- Hand lever that pulls a wire loop over centre to clamp two skis together.
- Datum: deck z = 0, seam x = 0, lever's centre line y = 0; lever points toward -x.
- Pivot: 2.5 mm pin along y at x = -8, z = 9.15, in a lug 9.6 wide from x = -11 to -5 and 12.15 high. The lug's top edge at x = -11 is chamfered 1.2, so that the lever's roof can swing past it. A spring washer pressed to 0.5 sits on each side.
- Loop: 2.5 mm wire, ends entering from both sides at x = -13.5, z = 8.25. Pull up to 1,100 N toward +x.
- Folded back, the loop's legs are 20.7 apart inside, and should grip the lever lightly just behind x = -16.5.
- Seat below: z = 4, ends at x = -39.5, 16.5 wide.
- Nuts 8 across flats at x = -31 and -17.5; studs reach z = 8.2. The outer nut must stay reachable.
- Glued rubber pad on top, 1 mm thick.
- Gloved hand, 80 N; ice; low mass.
- 3,000 a year.

The lever has to straddle a lug and two nuts and still be flat enough to press with a glove. I mill it from 6061-T6 bar in two set-ups and anodise it clear, as 3,000 a year doesn't call for a forging die.

The fork is 10.6 mm wide, which leaves the washers their 0.5 mm a side. Its cheeks are 2.95 mm thick, so the loop's wire bears with 550 / (2.5 × 2.95) = 75 MPa. Both eyes are drilled 2.7 mm for free turning.

The roof, 1.2 mm thick under the pad, clears the inner stud by 2.15 mm, and a 10.6 mm window makes room round the outer nut, which a socket reaches with the lever open. Only the heel touches the seat. The tip is cut to 3 mm, which leaves 9 mm above the deck for a finger.

Ears make the shoulders 21.0 mm wide, so the folded loop grips with about 0.15 mm a side. A recess 0.6 mm deep locates the pad.

The part in OpenSCAD (millimetres):

```openscad
// Cam lever.

$fn = 96;

REACH = 170;
LATCH_STUDS = [-31, -17.5];  // the inner one lies under the lever
CLIP_W = 16.5;
NUT_ROOM = 10.6;
SEAT_H = 4;
HOOK_T = 7;
PLAY = 0.2;
PIVOT_X = -8;
KNUCKLE_R = 3;
FORK_DEPTH = 3.6;
ROOF_T = 1.8;
PIN_EYE = 2.7;
WIRE_D = 2.5;
HINGE_X = -13.5;
LOOP_EYE = WIRE_D + PLAY;
OVER_CENTRE = 0.9;  // the loop's pull passes this far below the pivot
LOOP_Z = HOOK_T + WIRE_D / 2;
PIVOT_Z = LOOP_Z + OVER_CENTRE;
LEVER_TOP = PIVOT_Z + KNUCKLE_R;
LEVER_W = 20.5;
LEVER_END = -41;
LEVER_TIP = -45;
TIP_W = 13;
NECK_W = CLIP_W;
NECK_X = -16.5;
LEVER_EDGE = 0.4;
RELIEF_R = 1.5;
// folded back for touring, the loop's legs pinch these ears on the lever's shoulders
EAR = 0.3;
EAR_L = 3;
// only the lever's heel rests on the latch base, and a finger finds room under its tip
HEEL_X = -35;
FLANK_Z = SEAT_H + 1;
FINGER_T = 3;
PAD_RIM = 1.5;
PAD_SUNK = 0.6;
eps = 0.01;

// Outline points are [x, y, corner radius].
function xy(p) = [p.x, p.y];
function unit(v) = v / norm(v);
function other_flank(flank) =
    [for (i = [len(flank) - 1 : -1 : 0]) [flank[i].x, -flank[i].y, flank[i].z]];

function arc(centre, r, from, sweep) =
    let (n = max(1, ceil($fn * abs(sweep) / 360)))
    [for (i = [0 : n]) let (a = from + sweep * i / n) centre + r * [cos(a), sin(a)]];

function corner(before, p, after) =
    p.z == 0 ? [xy(p)] :
    let (
        u = unit(xy(before) - xy(p)),
        v = unit(xy(after) - xy(p)),
        half = acos(u * v) / 2,
        centre = xy(p) + unit(u + v) * p.z / sin(half),
        start = xy(p) + u * p.z / tan(half) - centre,
        end = xy(p) + v * p.z / tan(half) - centre,
        from = atan2(start.y, start.x),
        to = atan2(end.y, end.x)
    )
    arc(centre, p.z, from, (to - from + 540) % 360 - 180);

module rounded_polygon(points) {
    n = len(points);
    polygon([
        for (i = [0 : n - 1])
            each corner(points[(i + n - 1) % n], points[i], points[(i + 1) % n])
    ]);
}

module lever_blank() {
    flank = [
        [PIVOT_X + KNUCKLE_R, NECK_W / 2, 0],
        [NECK_X, NECK_W / 2, RELIEF_R],
        [NECK_X, LEVER_W / 2 + EAR, LEVER_EDGE],
        [NECK_X - EAR_L, LEVER_W / 2, 0],
        [LEVER_END, LEVER_W / 2, LEVER_EDGE],
        [LEVER_END, TIP_W / 2, RELIEF_R]
    ];
    translate([0, 0, SEAT_H])
        linear_extrude(LEVER_TOP - SEAT_H)
            rounded_polygon(concat(flank, [[LEVER_TIP, 0, RELIEF_R]], other_flank(flank)));
}

// The window over the outer nut, and the fork that straddles the lug.
module lever_openings() {
    fork_x = PIVOT_X - FORK_DEPTH;
    corner_y = NUT_ROOM / 2 - RELIEF_R;
    linear_extrude(LEVER_TOP + eps) {
        translate([LATCH_STUDS[0], 0]) circle(d = NUT_ROOM);
        translate([fork_x, -NUT_ROOM / 2]) square([CLIP_W, NUT_ROOM]);
        // corner reliefs under the pad
        for (y = [-corner_y, corner_y])
            hull()
                for (dx = [-0.5, 0.5])
                    translate([fork_x + dx, y]) circle(r = RELIEF_R);
    }
}

// The recess in the lever's top, open toward the fork.
module pad_recess(front) {
    half = LEVER_W / 2 - PAD_RIM;
    tongue = NUT_ROOM / 2;
    step = NECK_X - PAD_RIM;
    flank = [
        [front, tongue, 0],
        [step, tongue, RELIEF_R],
        [step, half, RELIEF_R],
        [LEVER_END + PAD_RIM, half, RELIEF_R]
    ];
    translate([0, 0, LEVER_TOP - PAD_SUNK])
        linear_extrude(PAD_SUNK + eps)
            rounded_polygon(concat(flank, other_flank(flank)));
}

module cross_cylinder(x, z, d, length) {
    translate([x, 0, z])
        rotate([90, 0, 0])
            cylinder(d = d, h = length, center = true);
}

module lever() {
    difference() {
        lever_blank();

        for (c = [
            [HEEL_X, FLANK_Z],
            [PIVOT_X - KNUCKLE_R, PIVOT_Z - KNUCKLE_R],
            [LEVER_END - REACH, LEVER_TOP - FINGER_T]
        ])
            translate([c[0], -REACH / 2, 0]) cube([REACH, REACH, c[1]]);

        // knuckle
        difference() {
            translate([PIVOT_X, -CLIP_W, PIVOT_Z - CLIP_W / 2])
                cube([CLIP_W, 2 * CLIP_W, CLIP_W]);
            cross_cylinder(PIVOT_X, PIVOT_Z, 2 * KNUCKLE_R, 4 * CLIP_W);
        }

        lever_openings();

        // room for the nuts
        translate([LATCH_STUDS[0], -NUT_ROOM / 2, 0])
            cube([REACH, NUT_ROOM, LEVER_TOP - ROOF_T]);

        pad_recess(PIVOT_X);

        for (e = [[PIVOT_X, PIVOT_Z, PIN_EYE], [HINGE_X, LOOP_Z, LOOP_EYE]])
            cross_cylinder(e[0], e[1], e[2], 2 * LEVER_W);
    }
}

lever();
```
